This rail forms the left or right edge of a laser marking machine's bed, which is 2,080 mm long over two 4 mm end caps; each cap has two pegs for 6.8 mm bores, 20 mm above and below the rail's centre line. Measured from the rail's middle, five cross members, 40 mm wide and 80 mm high, meet its inner face at 0, ±510 and ±1,020 mm. Each has two M8 button-head screws in its end, 20 mm above and below centre, with 4.5 mm free under a 14 mm head; they slide in from the rail's end and are then tightened with a 5 mm hex key. Legs 40 mm square stand below at ±1,020 mm, held by M6 brackets, and a stop button is clamped to the outer face. One joint may take 1,000 N. The shop needs 80 a year for indoor use.

The screw heads ask for a slot with 4.5 mm lips along the inner face, and the brackets and stop button want slots below and outside. A 40 x 80 mm slotted profile in 6063-T6 has all of them, and its two cores take the caps' pegs. It stands upright, as high as the cross members.

I saw it to 2,080 − 2 × 4 = 2,072 mm. The heads end up behind the inner lips, where no key can reach them from inside the bed. Ten holes of 7.5 mm therefore run through the rail's 40 mm width, two at each cross member. A 5 mm key is 5.8 mm across its corners, so it passes. The slots open 8.2 mm, so the drill goes between the lips and cuts only the slot floors and the core.

At 1,000 N a joint, each M8 screw holds 500 N by clamping, which is little for its size. The rail is anodised after drilling.

The part in build123d (millimetres):

```python
"""Side rail."""

import math
from functools import cache
from build123d import *

RIGHT = Vector(1, 0, 0)
LEFT = -RIGHT
EDGE_BREAK = 0.3  # brushed by hand on the open cut edges of pieces too large to tumble
CELL = 40
CORE = 6.8
SLOT_OPEN = 8.2
KEY_HOLE = 7.5
SLOTS = {40: (4.5, 20, 11.5), 30: (2.1, 16.6, 9)}  # by series: lip, width and depth of the slot
PROFILE_WALL, PROFILE_WEB, PROFILE_R = 2, 1.7, 1.5
BED = 2080
CAP_T = 4
LEG_XY = (BED - CELL) / 2
CROSS_YS = [k * LEG_XY / 2 for k in range(-2, 3)]  # front rail, rear rail and three bearers between them


def pins(points, way, d, length, mode=Mode.ADD):
    with Locations([Plane(origin=p, z_dir=way).location for p in points]):
        Cylinder(d / 2, length, align=(Align.CENTER, Align.CENTER, Align.MIN), mode=mode)


def holes(points, way, d, depth, mouth=0):
    """Flat-ended holes from the points; mouth is a 45 degree lead-in or countersink."""
    pins(points, way, d, depth, Mode.SUBTRACT)
    if mouth:
        with Locations([Plane(origin=p, z_dir=way).location for p in points]):
            Cone(d / 2 + mouth, d / 2, mouth, align=(Align.CENTER, Align.CENTER, Align.MIN), mode=Mode.SUBTRACT)


def sawn(section, length):
    """A length of profile along z, with the edges of both ends broken."""
    ends = extrude(section, length / 2, both=True).faces().filter_by(Axis.Z)
    chamfer([edge for edge in ends.edges() if not edge.is_closed], EDGE_BREAK)


def outline(corners, plane=Plane.XY):
    """A face through corners (u, v) or (u, v, radius)."""
    with BuildSketch(plane) as face:
        with BuildLine():
            Polyline([c[:2] for c in corners], close=True)
        make_face()
        for radius in {c[2] for c in corners if len(c) > 2}:
            fillet([v for v in face.vertices() if any(c[2:] == (radius,) and math.dist(c[:2], (v.X, v.Y)) < 1e-6 for c in corners)], radius)
    return face.sketch


def rectangle(us, vs, radius=0):
    return [(u, v, radius)[:3 if radius else 2] for u, v in ((us[0], vs[0]), (us[1], vs[0]), (us[1], vs[1]), (us[0], vs[1]))]


def quarter(points, turns):
    for _ in range(turns):
        points = [(-p[1], p[0], *p[2:]) for p in points]
    return points


@cache
def slotted_section(across, high, cell=CELL):
    """Section of a slotted profile of across x high cells."""
    lip, wide, deep = SLOTS[cell]
    half, wall = cell / 2, PROFILE_WALL
    floor, knee = half - deep - PROFILE_WEB, half - wide / 2 - PROFILE_WEB
    flank = [(SLOT_OPEN / 2, 0), (SLOT_OPEN / 2, lip), (wide / 2, lip), (wide / 2, knee), (floor, deep)]
    slot = [(-u, v) for u, v in flank] + flank[::-1]
    rim, corners, hollow = [], [], []
    for side in range(4):
        count, other = (across, high) if side % 2 == 0 else (high, across)
        u0, v0 = -count * half, -other * half
        rim += quarter([(u0, v0, PROFILE_R)] + [(u0 + half + k * cell + u, v0 + v) for k in range(count) for u, v in slot], side)
        corners.append(quarter(rectangle((u0 + wall, u0 + half - wide / 2 - PROFILE_WEB), (v0 + wall, v0 + half - wide / 2 - PROFILE_WEB)), side))
        if count == 2:
            neck = half - wide / 2 - wall
            arm = [(neck, v0 + wall), (neck, v0 + deep - wall), (deep, v0 + half - floor)]
            hollow += quarter([(-u, v) for u, v in arm[::-1]] + arm + [(deep, -deep)] * (other == 2), side)
    with BuildSketch() as section:
        add(outline(rim))
        for void in corners + [hollow] * bool(hollow):
            add(outline(void), mode=Mode.SUBTRACT)
        with GridLocations(cell, cell, across, high):
            Circle(CORE / 2, mode=Mode.SUBTRACT)
    return section.sketch


def key_holes(points, way, through):
    """The key reaches through these to the M8 heads that lie behind the far slot's lips."""
    holes(points, way, KEY_HOLE, through)


TWO_CORES = [(0, -CELL / 2), (0, CELL / 2)]

with BuildPart() as rail:
    sawn(slotted_section(1, 2), BED - 2 * CAP_T)
    key_holes([(CELL / 2, y, z) for _, y in TWO_CORES for z in CROSS_YS], LEFT, CELL)

result = rail.part
```
